In the turning joint of a large robot, a motor standing beside the axis drives a hollow reducer. The large gear on the reducer's input is wanted, 300 a year. Heights are from the end face of that input.
- Input sleeve: 139.96 mm outside, 102 bore, eight M8 threads 16 deep on a 122 mm circle.
- A fixed cable tube, 95 mm outside, passes through the middle.
- Mating pinion: module 3, 23 teeth, 20° pressure angle, 169.5 mm from the axis, toothed from −5 to +27 mm. Its teeth are 0.13 mm thin; this gear gives the same again.
- Peak torque 235 N m, both ways, at up to 1330 rpm, in oil.
- The housing's roof is 34 mm up, and its wall at least 160 mm from the axis.
- Play here shows at the tool, so the gear must run true to the sleeve.

The centre distance sets the teeth: 2 × 169.5 / 3 − 23 = 90, so the gear is 276 mm over its tips. It is 30 mm wide, and the pinion overlaps it by 1 mm on each side.

At 1330 rpm the teeth run at 19 m/s. I turn the blank from 16MnCr5, hob it and case-harden it. The flanks then need grinding to ISO grade 6.

A recess of 140 mm, 4 deep, centres the gear on the outside of the sleeve and is ground after hardening. The bore of 102 matches the sleeve's and clears the cable tube by 3.5 mm all round. From the other face a recess of 200 mm, 9 deep, sinks the 8 mm screw heads below the rim.

That leaves a 17 mm web for the eight screws. At about 30 kN each they hold 8 × 30 × 0.15 × 0.061 = 2.2 kN m by friction, nine times the peak torque, so the joint needs no dowels.

CAD program (FreeCAD, mm):

```python
"""A1 ring gear. z = 0 is its lower face, 4 mm below the end face of the reducer's input."""

import math
import FreeCAD as App
import Part
from FreeCAD import Vector

CLEARANCE = {3: 3.4, 4: 4.5, 5: 5.5, 6: 6.6, 8: 9, 10: 11, 12: 13.5, 16: 17.5}
A1_BACKLASH = 0.13  # each of the two A1 gears' teeth are so much thinner: 0.26 in the mesh, of which the pilots' play and the seats' error take 0.17 at most
A1_GEAR = (3, 90, A1_BACKLASH)
A1_GEAR_WIDTH = 30
Z = Vector(0, 0, 1)


def polar(r, angle):
    return r * math.cos(math.radians(angle)), r * math.sin(math.radians(angle))


def circle_of(pcd, count, start=0.0, skip=()):
    return [polar(pcd / 2, start + 360 * k / count) for k in range(count) if k not in skip]


def bolt_circle(screws):
    return circle_of(screws[0], screws[1], *screws[3:])


def stepped(start, *steps, edge=0.5):
    """Corners (radius, z) of a turned contour from steps (diameter, up to z). Its outer corners are chamfered by edge; a negative edge makes it a bore."""
    corners, radii = [], [d / 2 for d, _ in steps]
    for k, (r, z0, z1) in enumerate(zip(radii, [start, *(z for _, z in steps)], (z for _, z in steps))):
        for z, other, way in ((z0, k - 1, 1), (z1, k + 1, -1)):
            drop = (r - radii[other]) * math.copysign(1, edge) if 0 <= other < len(radii) else 9
            c = min(abs(edge), max(drop, 0) / 3)
            corners += [(r - math.copysign(c, edge), z), (r, z + way * c)][::way] if c else [(r, z)]
    return corners


def turned(outer, inner):
    """Revolves an outer and an inner contour, both with z rising, into a solid."""
    points = [Vector(r, 0, z) for r, z in [*outer, *inner[::-1]]]
    return Part.Face(Part.makePolygon([*points, points[0]])).revolve(Vector(0, 0, 0), Z, 360)


def drilled(z, points, d, depth):
    """Drills that go down from z, to be cut from the part."""
    return [Part.makeCylinder(d / 2, depth + 0.5, Vector(x, y, z - depth)) for x, y in points]


def flank(module, teeth, backlash):
    """An involute flank of 20 degrees from root to tip: radius, and angle from the tooth's middle."""
    pitch = module * teeth / 2
    base, root, tip = pitch * math.cos(math.radians(20)), pitch - 1.25 * module, pitch + module

    def involute(r):
        a = math.acos(min(base / r, 1))
        return math.tan(a) - a

    half = (math.pi * module / 2 - backlash) / 2 / pitch + involute(pitch)
    radii = [root + (tip - root) * (k / 4) ** 1.4 for k in range(5)]
    return [(r, math.degrees(half - involute(r))) for r in radii]


def spline(points):
    curve = Part.BSplineCurve()
    curve.interpolate(points)
    return curve.toShape()


def cut_teeth(body, gear, start, end):
    """Cuts the gaps of a spur gear with a tooth on +x."""
    step, curve = 360 / gear[1], flank(*gear)
    left = [Vector(*polar(r, a), start - 1) for r, a in curve]
    right = [Vector(*polar(r, step - a), start - 1) for r, a in curve]
    out = Vector(*polar(curve[-1][0] + gear[0], step / 2), start - 1)
    rim = Part.Wire([
        spline(left),
        Part.makeLine(left[-1], out),
        Part.makeLine(out, right[-1]),
        spline(right),
        Part.makeLine(right[0], left[0]),
    ])
    gap = Part.Face(rim).extrude(Z * (end - start + 2))
    return body.cut([gap.rotated(Vector(0, 0, 0), Z, step * k) for k in range(gear[1])])


def tip(gear):
    return gear[0] * (gear[1] + 2)


A1_SLEEVE, A1_SLEEVE_SCREWS = 140, (122, 8, 8, 0, ())
RING_GEAR = stepped(0, (tip(A1_GEAR), A1_GEAR_WIDTH), edge=0.8), stepped(0, (A1_SLEEVE, 4), (102, A1_GEAR_WIDTH - 9), (200, A1_GEAR_WIDTH), edge=-0.6)


def ring_gear_holes():
    return drilled(A1_GEAR_WIDTH - 9, bolt_circle(A1_SLEEVE_SCREWS), CLEARANCE[8], A1_GEAR_WIDTH - 12)


gear = turned(*RING_GEAR)
gear.rotate(Vector(0, 0, 0), Z, 180 / A1_GEAR[1])  # the seam lies in a gap, so that no tooth is split
gear = gear.cut(ring_gear_holes())
gear = cut_teeth(gear, A1_GEAR, 0, A1_GEAR_WIDTH)

result = gear
Part.show(result)
```
